For lifting a full, hot food pan out of a buffet pot. Two per pan, opposite each other, 8,000 a year.

- Datum: the top of the pan's rim, and its upright axis.
- Pan wall: stainless, inside radius 159.5 mm at the top, 155 mm at 80 mm depth. The handle is joined to it there; the outside has no room.
- Lid: a plate under its flange reaches down to 3.2 mm above the datum, between radius 149 and 172 mm. The round pan may be put in at any angle, and up to 5.2 mm off centre, and the lid must still shut. Inside radius 135 mm there is over 25 mm of height.
- Load: 35 N upwards at the grip.
- Food touches it. The full 6 L stands about 2 mm below the datum.

The lid's plate is the difficulty: near the wall the handle must stay low, but fingers want a grip above the food. So each leg runs up the inside wall to 3 mm below the rim, turns inwards there, and stays level until 132 mm from the axis. From there it climbs 25 mm to the grip at 120 mm, both distances being measured square to the grip. With the pan fully off centre it still passes 3.7 mm under the plate.

A straight slant from the wall to a grip 3 mm above the rim would save a bend in each leg and pass under the plate too. But the grip's underside would be 0.5 mm above the rim and under 3 mm above the food, so fingers hooked under it would go into hot food. The grip therefore stands 22 mm above the rim. That leaves 21.5 mm over the food for fingers and a cloth, which the hot bare wire calls for, and the grip's top, at 24.5 mm, still fits under the lid.

It is one piece of 5 mm 304 wire, bent on 8 mm radii and tumbled, with chamfered ends. The legs stand 81 mm apart, 76 mm clear between them, and the grip is about 37 mm from the wall.

Each leg takes half of 35 N at 31 mm: 0.55 N·m, or 45 MPa in the wire. The legs lie along the wall down to 39 mm below the rim, which gives a long line to weld. They are welded all round, so that no food lodges behind them.

The part in CadQuery (millimetres):

```python
"""Pan handle."""

import math

import cadquery as cq

PAN_DEPTH = 80
PAN_LIP = 5
LOOP_D, LOOP_ANGLE, LOOP_R, LOOP_Z, LOOP_RISE, LOOP_BEND_R = 5, 15, 120, (-39, -3), 25, 8  # the pan's handles
LOOP_CLIMB_R = 132  # the legs stay low until they are past the lid's plate
PAN_SECTION = [(176.5, -PAN_LIP), (175, 0, 3.2), (159.5, 0, 4), (155, -PAN_DEPTH, 15), (0, -PAN_DEPTH)]


def polar(angle, r, z=0):
    a = math.radians(angle)
    return cq.Vector(r * math.cos(a), r * math.sin(a), z)


def bend(before, corner, after, radius):
    """Start, middle and end of the arc that rounds a corner."""
    u, v = (before - corner).normalized(), (after - corner).normalized()
    half_angle = u.getAngle(v) / 2
    setback = radius / math.tan(half_angle)
    middle = corner + (u + v).normalized() * (radius / math.sin(half_angle) - radius)
    return corner + u * setback, middle, corner + v * setback


def loop_path():
    """Two legs lie along the pan's wall. The loop passes under the lid's backing plate, however the pan is turned, and rises over the food."""
    (top_r, _, _), (floor_r, _, _) = PAN_SECTION[2:4]
    foot, knee = [polar(LOOP_ANGLE, top_r + (top_r - floor_r) * z / PAN_DEPTH - LOOP_D / 2, z) for z in LOOP_Z]
    half = [foot, knee, cq.Vector(LOOP_CLIMB_R, knee.y, knee.z), cq.Vector(LOOP_R, knee.y, knee.z + LOOP_RISE)]
    points = half + [cq.Vector(p.x, -p.y, p.z) for p in half[::-1]]

    edges, start = [], points[0]
    for before, corner, after in zip(points, points[1:], points[2:]):
        arc = bend(before, corner, after, LOOP_BEND_R)
        edges += [cq.Edge.makeLine(start, arc[0]), cq.Edge.makeThreePointArc(*arc)]
        start = arc[2]
    edges.append(cq.Edge.makeLine(start, points[-1]))
    return cq.Wire.assembleEdges(edges)


path = loop_path()
handle = (
    cq.Workplane(cq.Plane(origin=path.startPoint(), normal=path.tangentAt(0)))
    .circle(LOOP_D / 2)
    .sweep(path, transition="transformed")
    .faces("%PLANE")
    .edges()
    .chamfer(0.5)
)

result = handle
```
